Job: the outermost board at either end of a slatted shelf, low down between the legs of a patio cart. Two per cart, 40,000 a year.

Datum is the board's own centre, lengthwise and crosswise. It is welded on top of two rails, each 20 mm wide, whose centres are 181 mm either side; the rails end 28.5 mm outboard of the datum. The next board's edge is 49.5 mm inboard, and its top is 10 mm above the rails, to be matched. The gap between boards may not pass 25 mm.

The board's ends lie inside the open angle of two legs, whose turned-in lips leave 384 mm clear between them. On the outboard side other lips begin 35.5 mm away.

Someone may put the shelf's whole 200 N on the middle of this one board. Rain must run off, and paint must reach every surface.

The legs' lips set the length. At 372 mm the board clears them by 6 mm at each end and still has 15 mm of bearing on each rail. A width of 55 mm leaves a 22 mm gap inboard and ends 1 mm inside the rails' ends.

With only 10 mm of height the section has to work hard. The load gives 200 N x 342 mm / 4 = 17 Nm. A plain channel in 0.8 mm steel would see more than 350 MPa and fold. Turning 12 mm lips in under both edges puts metal where the tension is, and the stress drops to about 90 MPa, within what DC01 takes (140 MPa).

The lips also lie flat on the rails, which makes the welds simple laps. Between them the underside is open by 31 mm, and so are the ends, so water drains and powder gets in. It is roll formed and cut to length, then coated with the shelf.

The part in CadQuery (millimetres):

```python
"""End slat, drawn upside down: z = 0 is the board's top face, and the lips, uppermost here, lie on the rails."""

import cadquery as cq

BEND_R = 1  # inside every fold, except those of the brackets and collars
SLAT_W = 55
SLAT_H = 10
SLAT_T = 0.8
END_SLAT_L = 372
SLAT_LIP = 12  # turned in under both edges

length = END_SLAT_L

# Rounded tube, hollowed to the sheet thickness
board = (
    cq.Workplane("XY")
    .box(length, SLAT_W, SLAT_H, centered=(True, True, False))
    .edges("|X")
    .fillet(BEND_R + SLAT_T)
)
hollow = (
    cq.Workplane("XY", origin=(0, 0, SLAT_T))
    .box(length, SLAT_W - 2 * SLAT_T, SLAT_H - 2 * SLAT_T, centered=(True, True, False))
    .edges("|X")
    .fillet(BEND_R)
)

# Opening between the two lips
opening = cq.Workplane("XY", origin=(0, 0, SLAT_H / 2)).box(
    length, SLAT_W - 2 * SLAT_LIP, SLAT_H, centered=(True, True, False)
)

result = board.cut(hollow).cut(opening)
```
